At the stern of our ROV an acoustic beacon and a strobe stand upright on a steel shelf, and a slack tether can sweep across them. Design a guard that keeps it off without shading them.

Datum: the shelf's top face, and the first of two 6.6 mm holes in it, which are 222 apart. Along the line from the first hole to the second, the strobe (42 across, 135 high) stands at 42 and 18 to one side. The beacon (78 across, 190 high) stands at 117 and 5 to the same side. Screws come up through the 7.9 mm shelf from below. Nothing limits the height. The tether leads aft from the stern, about 12° off square to the line of the holes.

Loads are light: rope sliding over it, and hands. Sea water, no upkeep. Six a year.

A single bent rod shades the beacon least and gives a rope nothing to catch on. I use 12.7 mm round bar in 316, which needs no paint and is thick enough to take an M6 thread in each end. The threads are 13 deep, so the hoop screws down from under the shelf without feet or welds.

The legs stand 222 apart, on the shelf's holes, and the top bar's axis is 290 up. That leaves about 94 mm over the beacon. The two corners have a 75 mm radius, so a rope slides off them. They begin at 215, above the beacon's top, so the legs are straight beside both instruments and the strobe keeps about 18 mm to the nearer one.

The hoop stands across the tether's run, so a rope that sweeps in from either end or comes down from above meets the rod first. It doesn't keep off a slack bight that lies along the hoop: the beacon stands out up to 38 mm past the rod, and such a rope can touch it. To keep that off too, the shelf must be wider and carry two such hoops, one on each side: 65 mm from the present line of holes on the instruments' side and 55 on the other. Their rods then stand out about 27 mm past the beacon, but shade it more than one does.

CAD program (build123d, mm):

```python
"""Beacon hoop, drawn lying down: the origin is the first leg's foot on the shelf's top face, x runs to the second leg and y is up."""

import math
from build123d import *

PITCH = {3: 0.5, 4: 0.7, 5: 0.8, 6: 1, 8: 1.25, 10: 1.5, 12: 1.75, 16: 2, 11.11: 1.27, 15.88: 1.411, 25.4: 1.814}
TUBE = 25.4
TUBE_WALL = 1.6
HOOP_FEET = [(612, -45), (660, -262)]
HOOP_D = 12.7
HOOP_H = 290
DOWN = (Align.CENTER, Align.CENTER, Align.MAX)
Y = Vector(0, 1, 0)
Z = Vector(0, 0, 1)


def frame(origin, z=Z, x=None):
    return Location(Plane(origin=origin, z_dir=z, x_dir=x))


def holes(places, d, depth):
    """Holes along each place's -z."""
    with Locations(*places):
        Cylinder(d / 2, depth, align=DOWN, mode=Mode.SUBTRACT)


def tapped(places, size, depth):
    """Blind threads, with the tap drill running on past them."""
    holes(places, size, depth)
    holes(places, round(size - PITCH[size], 1), depth + 2.5 * PITCH[size])


def tube_section(path, d=TUBE, wall=TUBE_WALL):
    with BuildSketch(Plane(path @ 0, z_dir=path % 0)) as section:
        Circle(d / 2)
        if wall:
            Circle(d / 2 - wall, mode=Mode.SUBTRACT)
    return section.sketch


HOOP_SPAN, HOOP_R = math.dist(*HOOP_FEET), 75

with BuildPart() as hoop:
    with BuildLine() as path:
        FilletPolyline((0, 0), (0, HOOP_H), (HOOP_SPAN, HOOP_H), (HOOP_SPAN, 0), radius=HOOP_R)
    sweep(tube_section(path.wire(), HOOP_D, 0), path.wire())
    tapped([frame((x, 0, 0), -Y) for x in (0, HOOP_SPAN)], 6, 13)

result = hoop.part
```
